A worm gearmotor lifts a robot's mast by a toothed belt and has to be mounted on the back of the mast's fixed frame. Heights count from the frame's foot, widths from its middle. The 15 mm shaft passes forward at 70 up; the motor's face has four M5 threads on a 50 mm square about it. The frame offers slots for M5 screws in its foot bar, 15 up, and in two uprights, 45 to each side. Two deck rails, 30 high, stand behind the frame with their inner faces 30 to each side. In front, the belt pulley runs only 1 mm from the plane of the frame's rear face. The motor weighs 1.7 kg and gives 14.3 N m, or 17.2 N m at its peak, when the belt pulls with 900 N. One is needed.

The job is a flat adapter with many holes, so I cut it by laser from 5 mm 5052-H32 and finish it on the drill.

The deck rails shape the outline. Below 32 mm the plate is a tongue 58 mm wide, which passes between the rails with 1 mm on each side and reaches the foot bar, where two screws hold it 20 mm off the middle. Above the rails it widens to 110 mm, so that two wings lie on the uprights and take a screw each at 95 mm. Four fixings on three bars spread the belt's pull and the motor's torque.

With the pulley 1 mm away, no screw head may stand out in front. The four motor screws are therefore countersunk, and 5 mm of sheet takes their heads fully. On a 35 mm radius, 17.2 N m loads each with about 120 N. The belt's 900 N adds 225 N to each if the plate takes it all, so the worst screw bears about 320 N, which is little for an M5. The shaft gets a 19 mm hole, 2 mm clear all round.

CAD program (build123d, mm):

```python
"""Mast motor plate. Its tongue reaches down between the deck rails to the foot bar; its wings lie on the uprights.

Drawn flat: y is the height above the frame's foot, and the motor's face lies on z = 0."""

from build123d import *

SIDES = (-1, 1)
CLEAR = {2.5: 2.7, 3: 3.4, 4: 4.5, 5: 5.5, 6: 6.6, 8: 9}  # ISO 273
SUNK_HEAD = {3: (6.7, 2), 4: (9, 2.5), 5: (11.2, 3)}  # ISO 10642: across, key
PROFILE = 30
HALF = PROFILE / 2
MAST_W = 120
UPRIGHT_X = (MAST_W - PROFILE) / 2
MAST_PLATE_T, MAST_PLATE_W, MAST_PLATE_SCREW_X = 5, 58, 20
PULLEY_Z = 70
MAST_MOTOR = dict(width=76, reach=50, depth=60, can=58, length=120, holes=50, screw=5, shaft=15, shaft_l=42, key=5)
MAST_MOTOR_SCREW_Z = 95
FOOT_SCREWS = [(s * MAST_PLATE_SCREW_X, HALF) for s in SIDES]


def corners(width, length, about=(0, 0)):
    return [(about[0] + a * width / 2, about[1] + b * length / 2) for a in SIDES for b in SIDES]


def rounded(points, radius):
    with BuildSketch(mode=Mode.PRIVATE) as outline:
        with BuildLine():
            FilletPolyline(*points, radius=radius, close=True)
        make_face()
    return outline.sketch


def rounds(points, d, mode=Mode.ADD):
    with Locations(*points):
        Circle(d / 2, mode=mode)


def pierce(points, d):
    rounds(points, d, Mode.SUBTRACT)


def sink(points, z, d):
    """Countersunk holes for ISO 10642 screws, from the face at z."""
    with Locations(*[(x, y, z) for x, y in points]):
        CounterSinkHole(CLEAR[d] / 2, SUNK_HEAD[d][0] / 2, counter_sink_angle=90)


def worm_screws(motor, about=(0, 0)):
    return corners(motor["holes"], motor["holes"], about)


MAST_MOTOR_SCREWS = [(s * UPRIGHT_X, MAST_MOTOR_SCREW_Z) for s in SIDES]

edge = [(MAST_PLATE_W / 2, 4), (MAST_PLATE_W / 2, PROFILE + 2), (UPRIGHT_X - 6, PROFILE + 2), (UPRIGHT_X + 10, PULLEY_Z), (UPRIGHT_X + 10, MAST_MOTOR_SCREW_Z + 12)]
with BuildPart() as plate:
    with BuildSketch():
        add(rounded([*edge, *[(-x, z) for x, z in reversed(edge)]], 3))
        pierce(FOOT_SCREWS + MAST_MOTOR_SCREWS, CLEAR[5])
        pierce([(0, PULLEY_Z)], MAST_MOTOR["shaft"] + 4)
    extrude(amount=MAST_PLATE_T)
    sink(worm_screws(MAST_MOTOR, (0, PULLEY_Z)), MAST_PLATE_T, MAST_MOTOR["screw"])

result = plate.part
```
